480 a year are needed of a part that splits one vacuum line to two suction pads. It mounts on the side of a 40 mm square crossarm; the datum is the arm's centre height on that side face. Two M5 threads lie in the face, 22 mm either side of the middle and 7 mm up. A strap's legs stand at both sides, their inner faces 91.5 mm apart, reaching 10 mm out from the face, and the part must also keep the arm centred between them. The beam's underside is 20 mm above the datum. A ball valve points outwards at each end, with a G1/4 stud 9 mm long and a hexagon 22 mm over its corners. The supply elbow, also G1/4, faces away from the arm. Vacuum is -0.92 bar.

Three ports and two screws fit in a plain block, so it is sawn from 6061 flat bar, drilled and tapped in a jig, and anodised against the damp.

The block is 90 mm long, which leaves 0.75 mm to each leg, and its ends do the centring. The valves' axis lies 22 mm out from the arm, so their hexagons pass the ends of the legs with 1 mm to spare. The block is 40 mm deep and 35 high, and its top stays 4 mm under the beam.

An 8 mm gallery is drilled from each end, and both run into the supply port in the middle, so no cross hole needs a plug. The two 5.5 mm screw holes pass above the gallery with 7 mm of metal between them. Each thread is 12 mm long for a 9 mm stud.

CAD program (CadQuery, mm):

```python
"""Distributor. Feeds an arm's two pads; it lies between the strap's legs, and so keeps the arm centred.
Its origin is the middle of its lower edge on the arm's side face, 19 mm below the arm's centre height; Y points away from the arm."""

import cadquery as cq

G14 = (13.16, 1.337)  # ISO 228 pipe thread G1/4: diameter, pitch
G14_CORE = 11.8
DISTRIBUTOR = (90, 40, 35)
DISTRIBUTOR_Z, DISTRIBUTOR_BORE_Y, DISTRIBUTOR_BORE_Z = -19, 22, 12
DISTRIBUTOR_SCREW_X, DISTRIBUTOR_SCREW_Z = 22, 7
NY = (0, -1, 0)
SIDES = (-1, 1)


def revolved(at, along, side):
    """A cutter with the outline side, (depth, radius), turned about the hole's axis."""
    return (
        cq.Workplane(cq.Plane(origin=at, xDir=along, normal=(0, 0, 1)))
        .polyline(side)
        .close()
        .revolve(360, (0, 0), (1, 0))
    )


def hole(at, along, d, depth):
    """A drilled hole."""
    r = d / 2
    return revolved(at, along, [(-1, 0), (-1, r), (depth, r), (depth + 0.6 * r, 0)])


def tapped(at, along, thread, core, length, depth):
    """A tapped hole."""
    major, r = thread[0] / 2, core / 2
    return revolved(at, along, [(-1, 0), (-1, major), (length, major), (length, r), (depth, r), (depth + 0.6 * r, 0)])


block = (
    cq.Workplane("XY")
    .box(*DISTRIBUTOR, centered=(True, False, False))
    .faces(">Y")
    .workplane(origin=(0, DISTRIBUTOR[1], 0))
    .pushPoints([(side * DISTRIBUTOR_SCREW_X, DISTRIBUTOR_SCREW_Z - DISTRIBUTOR_Z) for side in SIDES])
    .hole(5.5)
)

for side in SIDES:
    at, along = (side * DISTRIBUTOR[0] / 2, DISTRIBUTOR_BORE_Y, DISTRIBUTOR_BORE_Z), (-side, 0, 0)
    block = block.cut(tapped(at, along, G14, G14_CORE, 12, 15))
    block = block.cut(hole(at, along, 8, DISTRIBUTOR[0] / 2 - 3))

result = block.cut(tapped((0, DISTRIBUTOR[1], DISTRIBUTOR_BORE_Z), NY, G14, G14_CORE, 12, 21))
```
